In a powered leg frame, this piece joins the knee housing to a sliding lower bar and so sets the shank's length; heights are given below the knee axis. The housing seats on its outer face with four M5 screws on a 29 × 30 mm grid centred at 78 mm, the lower bar's tongue, 17.8 mm wide and 15 mm thick, slides lengthwise flush with the inner face and is drawn in by two M6 screws at 181 and 221 mm, webbing 18 mm wide and 1.5 mm thick passes under the housing at 78 mm and under a clamp plate at 201 mm, and an electronics case hangs on the rear edge by M4 screws at 124 and 168 mm, 7.5 mm in from the outer face. It has the space from 50 to 271 mm (to 264.5 mm beside the tongue, whose root is rounded to a 6.5 mm radius), carries 48 N m of fore-and-aft bending indoors, and must suit either leg; ten are needed a year.

The tongue decides the section. An 18 × 15 mm channel gives it 0.2 mm of play in width, and a 5 mm web outside it takes the clamp screws. Making the bar 40 mm wide leaves two 11 mm cheeks, thick enough for the M5 threads to run 12 mm deep beside the channel.

The bar is 210 mm long, from 52 to 262 mm, which clears both neighbours. Two grooves, 20 mm wide and 2.5 mm deep, let the webbing pass while the housing and clamp plate still seat on metal.

The M4 threads are repeated in both edges, because either edge may face the rear. One part then serves both legs.

It is milled from 6061-T6 flat bar, with the channel open at both ends so that a cutter runs straight through. At the M5 holes, the weakest section, 48 N m gives about 13 MPa, so stiffness and thread depth govern rather than strength.

The model, in build123d:

```python
"""Shank bar."""

import functools
import math
from typing import NamedTuple
from build123d import *

PITCH = {2: 0.4, 3: 0.5, 4: 0.7, 5: 0.8, 6: 1}
CLEAR = {3: 3.4, 4: 4.5, 5: 5.5, 6: 6.6}
SUNK_HEAD = 2.24  # ISO 10642 head, in diameters
DRILL_POINT = 140
BAR_T, BAR_W = 20, 40
BAR_FACE = BAR_T / 2
TONGUE_W = 18
TONGUE_T = 15
SHANK_BAR = (-52, -262)
LOCK_SPAN = 40
SHANK_LOCK = -201
TAIL_Z = -78
SEAT_GRID = (29, 30)
GROOVE_W, GROOVE_DEEP = 20, 2.5  # a strap passes under the housing and under the clamp plate
DRIVE_BOARD = (40, 80, 1.6)
CASE_SCREW_X, CASE_SCREW_Z = 2.5, 22
BOARD_STEP = DRIVE_BOARD[1] + 2
SHANK_CASE = -146
OUT = (1, 0, 0)
REAR = (0, 1, 0)
FRONT = (0, -1, 0)


class Holes(NamedTuple):
    """Holes of one kind (drill, tap, ream, bore, recess, or a bore's second lead-in), made from the side `way`. mouth: diameter of the countersink or lead-in."""
    kind: str
    way: tuple
    at: list
    d: float
    depth: float
    through: bool = False
    mouth: float = 0


def clearance(way, at, size, depth, sunk=False):
    return Holes("drill", way, at, CLEAR[size], depth, True, SUNK_HEAD * size * sunk)


def drilled_size(holes):
    """Diameter and full depth of the drill that comes before a tap or a reamer."""
    if holes.kind == "tap":
        return holes.d - PITCH[holes.d], holes.depth + 2 * PITCH[holes.d]
    return (round(holes.d - 0.2, 1), holes.depth + 0.7) if holes.kind == "ream" else (holes.d, holes.depth)


def cut_holes(*groups):
    for holes in groups:
        r, depth = holes.d / 2, holes.depth
        section = [(0, 0), *([(holes.mouth / 2, 0), (r, r - holes.mouth / 2)] if holes.mouth else [(r, 0)]), (r, -depth)]
        if not holes.through and holes.kind in ("tap", "ream"):
            core, deep = drilled_size(holes)
            section += [(core / 2, -depth), (core / 2, -deep), (0, -deep - core / 2 / math.tan(math.radians(DRILL_POINT / 2)))]
        else:
            section += [(0, -depth)]
        add([Plane(at, z_dir=holes.way) * turned(tuple(section)) for at in holes.at], mode=Mode.SUBTRACT)


@functools.cache
def turned(section):
    """A section of (radius, height) points, revolved about z."""
    with BuildPart(mode=Mode.PRIVATE) as piece:
        with BuildSketch(Plane.XZ):
            Polygon(*section, align=None)
        revolve(axis=Axis.Z)
    return piece.part


def outline(*corners):
    """A sketch through (u, v) corners; a third number rounds that corner."""
    with BuildSketch(mode=Mode.PRIVATE) as sketch:
        Polygon(*[corner[:2] for corner in corners], align=None)
        for u, v, radius in (corner for corner in corners if len(corner) == 3):
            fillet(sketch.vertices().sort_by_distance((u, v, 0))[0], radius)
    return sketch.sketch


def oblong(u0, u1, v0, v1, radius=0):
    return outline(*[(u, v, radius) if radius else (u, v) for u, v in ((u0, v0), (u1, v0), (u1, v1), (u0, v1))])


def along_x(sketch, x0, x1, mode=Mode.ADD):
    """Extrudes a sketch of (y, z)."""
    extrude(Plane.YZ.offset(x0) * sketch, amount=x1 - x0, dir=OUT, mode=mode)


def grid(across, along, middle=(0, 0)):
    return [(middle[0] + i * across / 2, middle[1] + j * along / 2) for i in (-1, 1) for j in (-1, 1)]


def seat_screws(x, z):
    return [(x, y, height) for y, height in grid(*SEAT_GRID, (0, z))]


def bar_groove(z):
    return oblong(-BAR_W, BAR_W, z - GROOVE_W / 2, z + GROOVE_W / 2)


def case_screws(boards):
    """How far a drive case's two screws lie from its middle."""
    reach = (boards - 1) * BOARD_STEP / 2 + CASE_SCREW_Z
    return -reach, reach


class UpperBar(NamedTuple):
    ends: tuple
    seat: float
    lock: float
    case: float
    boards: int

    @property
    def holes(self):
        return [
            Holes("tap", OUT, seat_screws(BAR_FACE, self.seat), 5, 12),
            clearance(OUT, [(BAR_FACE, 0, self.lock + side * LOCK_SPAN / 2) for side in (-1, 1)], 6, BAR_T - TONGUE_T),
            *[Holes("tap", way, [(CASE_SCREW_X, way[1] * BAR_W / 2, self.case + z) for z in case_screws(self.boards)], 4, (BAR_W - TONGUE_W) / 2, True) for way in (REAR, FRONT)],  # either edge may be the rear one
        ]

    @property
    def face(self):
        return oblong(-BAR_W / 2, BAR_W / 2, self.ends[1], self.ends[0])

    @property
    def channel(self):
        return oblong(-TONGUE_W / 2, TONGUE_W / 2, self.ends[1] - BAR_T, self.ends[0] + BAR_T)


SHANK_UPPER = UpperBar(SHANK_BAR, TAIL_Z, SHANK_LOCK, SHANK_CASE, 1)
bar = SHANK_UPPER

with BuildPart() as piece:
    along_x(bar.face, -BAR_FACE, BAR_FACE)
    along_x(bar.channel, -BAR_FACE, TONGUE_T - BAR_FACE, Mode.SUBTRACT)
    for z in (bar.seat, bar.lock):
        along_x(bar_groove(z), BAR_FACE - GROOVE_DEEP, BAR_FACE, Mode.SUBTRACT)
    cut_holes(*bar.holes)

result = piece.part
```
